1.6 million a year: eight of these in each of 200,000 toy spiders. The pin is the upright hinge of a leg that swings up to 12° each way, four times a second. It is pushed in from above, must stay in for good, and has to turn with the leg.

Measured down from the top face of the upper support, in mm:
- upper support, plastic, 0 to 2.6, hole 1.92, 5 wide;
- leg hub, soft plastic, 2.8 to 6.3, bore 1.71;
- lower support, plastic, 6.3 to 9.3, hole 1.92, open below.

The top end is in plain sight. Worst load is about 5 N at the leg's end, 61 out from the pin, before the leg itself bends. Dry rooms, children's hands.

At this number the pin should come off a header with no cutting, so it is a headed shape with a rolled knurl, in C10C, nickel plated because its head shows.

The shank is 1.8 mm. That turns with 0.12 mm of play in both supports and is 0.09 mm over the hub's bore. A straight knurl where the hub sits, from 3 to 6 mm below the head, makes leg and pin turn together and keeps the pin in. On a plain shank, the 0.09 mm squeeze alone slackens as the soft plastic creeps. The knurl's crests bite 0.17 mm over the bore, and the plastic creeps into its grooves, which are closed at both ends by the plain shank. It is rolled to 1.88 mm over the crests, plating included, so that it still passes the upper support's 1.92 mm hole, and the grooves go down to 1.72 mm.

It is 9.2 mm long, so it fills the lower support to within 0.1 mm of its underside. The tip is pointed by 0.3 mm to find the three holes.

The head is 2.9 mm across and 0.7 mm high. It covers the hole by 0.5 mm all round, stops the pin at the right depth, and stays within the 5 mm support.

Each support sees 5 × 61 / 6.5 = 47 N, centred 1.5 mm from the hub. That bends the pin with about 47 × 1.5 / 0.57 mm³ = 120 MPa at the hub's face, and with at most 47 × 1.8 / 0.50 mm³ = 170 MPa at the grooves' lower end, 0.3 mm further in, which the steel bears.

The model, in CadQuery:

```python
"""Pivot pin, knurled where it sits in the leg's hub. It is pressed into the leg until its head meets the upper support, and turns in both supports."""

import cadquery as cq

PIN_D = 1.8
PIN_L = 9.2
PIN_HEAD_D = 2.9
PIN_HEAD_H = 0.7
KNURL_D = 1.88  # over the crests; passes the upper support's 1.92 hole
KNURL_ROOT_D = 1.72
KNURL_START = 3.0  # below the head, as is its end
KNURL_END = 6.0
KNURL_GROOVES = 20


def pivot_pin_profile():
    r, knurl, head = PIN_D / 2, KNURL_D / 2, PIN_HEAD_D / 2
    return [(0, -PIN_L), (r - 0.3, -PIN_L), (r, 0.4 - PIN_L), (r, -KNURL_END), (knurl, -KNURL_END), (knurl, -KNURL_START), (r, -KNURL_START), (r, 0), (head, 0), (head, PIN_HEAD_H - 0.3), (head - 0.3, PIN_HEAD_H), (0, PIN_HEAD_H)]


pin = cq.Workplane("XZ").polyline(pivot_pin_profile()).close().revolve(360, (0, 0, 0), (0, 1, 0))

# the knurl's straight grooves
root = KNURL_ROOT_D / 2
groove = (
    cq.Workplane("XY", origin=(0, 0, -KNURL_END))
    .polyline([(root, 0), (root + 0.1, -0.15), (root + 0.1, 0.15)])
    .close()
    .extrude(KNURL_END - KNURL_START)
    .val()
)
grooves = (
    cq.Workplane("XY")
    .polarArray(0, 0, 360, KNURL_GROOVES)
    .eachpoint(lambda loc: groove.moved(loc))
)

result = pin.cut(grooves)
```
